Four hinged leaves cover an 813 mm telescope mirror, and this is one of them. In its quarter, measured from the mirror's centre along x and y, it turns on a 10 mm rod that lies across the diagonal, 410 mm out, with M3 threads 45 and 135 mm either side of the diagonal. It swings up 90° between 25 mm wide truss legs that stand on both axes, on feet 102 mm wide that begin 409 mm out, and clears a 133 mm tube at the centre with a 149 mm hoop round its lower end. A separate flap fills the corner by the x axis, with its edge through (201, 16), (287, 106) and (398, 133). Shut, the leaf rests on a 15 mm buffer at (65, 420), pressed by up to 2 N m from its motor. Twenty a year, in ash and dew.

The motor must lift it, so it is sheet: 1.5 mm 5052 aluminium, about 0.43 kg, laser-cut and painted. Nothing is folded, so it lies flat when shut.

The straight edges run 14 mm from each axis and pass the legs by 1.5 mm. Shut, the edge 405 mm out and the side of the tab each lie 4 mm from the leg's foot. An 80 mm radius clears the central tube by 13.5 mm, but its hoop by only 5.5 mm. The notch follows the flap's edge with a gap of 2.4 to 3 mm. On the diagonal the sheet ends 6 mm beyond the rod's centre line, and four 3.4 mm holes take its screws.

A 20 mm wide tab reaches out to the buffer, 67 mm from the hinge line. There 2 N m makes 30 N, and the tab's root sees 30 x 15 / (20 x 1.5² / 6) = 60 MPa, about a third of the sheet's yield stress. The outline is broken by 0.3 mm on both faces for the hands that fit it.

The model, in CadQuery:

```python
"""Petal."""

from math import sqrt
import cadquery as cq

CLEARANCE = {3: 3.4, 4: 4.5, 5: 5.5, 6: 6.6, 8: 9, 10: 11, 12: 13.5}
SHEET_BREAK = 0.3

HINGE = (410, -57.5)
PETAL_SCREWS = (-135, -45, 45, 135)
SHEET_T, PETAL_EDGE, PETAL_REACH, PETAL_THROAT = 1.5, 14, 405, 80
PETAL_NOTCH = [(195, PETAL_EDGE), (285, 108), (392, 134)]  # leaves the corner by the x axis to the flap
REST_AT = (65, 420)
PETAL_TAB = 10


def petal_outline():
    """One quarter of the cover, in x and y from the mirror's centre."""
    edge = (HINGE[0] + 6) * sqrt(2)
    last, (x, y) = PETAL_NOTCH[-1][0], REST_AT
    tab = [(x + PETAL_TAB, PETAL_REACH), (x + PETAL_TAB, y + PETAL_TAB), (x - PETAL_TAB, y + PETAL_TAB), (x - PETAL_TAB, PETAL_REACH)]
    return [(PETAL_EDGE, PETAL_EDGE), *PETAL_NOTCH, (last, edge - last), (edge - PETAL_REACH, PETAL_REACH), *tab, (PETAL_EDGE, PETAL_REACH)]


throat = cq.Workplane("XY").circle(PETAL_THROAT).extrude(SHEET_T)
screws = (
    cq.Workplane("XY")
    .transformed(rotate=(0, 0, 45))
    .pushPoints([(HINGE[0], s) for s in PETAL_SCREWS])
    .circle(CLEARANCE[3] / 2)
    .extrude(SHEET_T)
)

result = (
    cq.Workplane("XY")
    .polyline(petal_outline())
    .close()
    .extrude(SHEET_T)
    .edges("|Z")
    .fillet(5)
    .cut(throat)
    .faces("|Z")
    .edges()
    .chamfer(SHEET_BREAK)
    .cut(screws)
)
```
